Each rear lift motor of a folding drone is clamped to a 30 mm boom by two split clamps. Four long M3 screws come down through them, and this part under the clamps receives the screws.

From the motor's axis, x forward and y outboard:
- Screws at x ±39, y ±18.6, tightened to 1 N m, about 1.7 kN each.
- The lower clamp halves are flat underneath, 8 mm along x and 44 mm along y, centred at x ±39.
- When the boom is folded under the wing, an M5 screw at x -37, y 36 must hold it to a nut in the wing, with about 1 mm of freedom.
- The motor lifts with up to 85 N and twists with 2.4 N m.
- One part should serve left and right.
- Outdoors; every gram counts. 300 a year.

Four loose nuts under each boom would be awkward to hold while the screws go in, so one plate carries the threads for each motor. It is laser-cut from 3.04 mm 6061 sheet, then tapped and anodised. The thread is six turns long; at 1.7 kN it shears at about 75 MPa, which 6061 holds.

The plate is 88 x 48 mm, so that each tapped hole keeps 3.5 mm of metal to the edge and the clamps are covered fully. A 64 x 34 mm window removes the idle middle and saves 17 g of about 36.

An ear 13 mm wide reaches out to the stowing screw. Its 6.5 mm hole gives the M5 screw 1.5 mm of play, because a folded boom never lands in exactly the same place.

The plate is flat and tapped right through, so turning it over makes the other hand.

The part in FreeCAD (millimetres):

```python
"""Nut plate, drawn upright about the motor's axis: x is forward, the brief's y (outboard) is z here, and the thickness lies along y."""

import FreeCAD as App
import Part
from FreeCAD import Vector

PLATE = 3.04  # aluminium sheet
M5_CLEAR = 5.5
STOW_EAR = (-37, 36)  # from a rear motor's axis: where the lock screw holds the folded boom to the wing
CLAMP_X = 39
CLAMP_THICK = 8
CLAMP_HALF = 22
CLAMP_SCREW_Y = 18.6


def rounded_plate(length, height, radius, thick):
    plate = Part.makeBox(length, thick, height, Vector(-length / 2, -thick / 2, -height / 2))
    corners = [e for e in plate.Edges if e.BoundBox.YLength > thick / 2]
    return plate.makeFillet(radius, corners)


def ear(x, z, radius, drop, thick):
    y = -thick / 2
    left, right = Vector(x - radius, y, z), Vector(x + radius, y, z)
    low_left, low_right = Vector(x - radius, y, z - drop), Vector(x + radius, y, z - drop)
    outline = Part.Wire([
        Part.LineSegment(low_left, left).toShape(),
        Part.Arc(left, Vector(x, y, z + radius), right).toShape(),
        Part.LineSegment(right, low_right).toShape(),
        Part.LineSegment(low_right, low_left).toShape(),
    ])
    return Part.Face(outline).extrude(Vector(0, thick, 0))


def holes(*spots):
    return [Part.makeCylinder(d / 2, PLATE + 2, Vector(x, -PLATE / 2 - 1, z), Vector(0, 1, 0)) for x, z, d in spots]


CLAMP_SCREWS = [(x, y) for x in (CLAMP_X, -CLAMP_X) for y in (CLAMP_SCREW_Y, -CLAMP_SCREW_Y)]
MOUNT_PLATE = (2 * CLAMP_X + CLAMP_THICK + 2, 2 * CLAMP_HALF + 4)


def make_nut_plate():
    plate = rounded_plate(*MOUNT_PLATE, 4, PLATE)
    plate = plate.fuse(ear(*STOW_EAR, 13 / 2, 16, PLATE)).removeSplitter()
    cuts = holes(*((x, y, 3) for x, y in CLAMP_SCREWS), (*STOW_EAR, M5_CLEAR + 1))
    cuts.append(rounded_plate(2 * CLAMP_X - 14, 2 * CLAMP_HALF - 10, 8, PLATE + 2))
    return plate.cut(cuts).removeSplitter()


result = make_nut_plate()
Part.show(result)
```
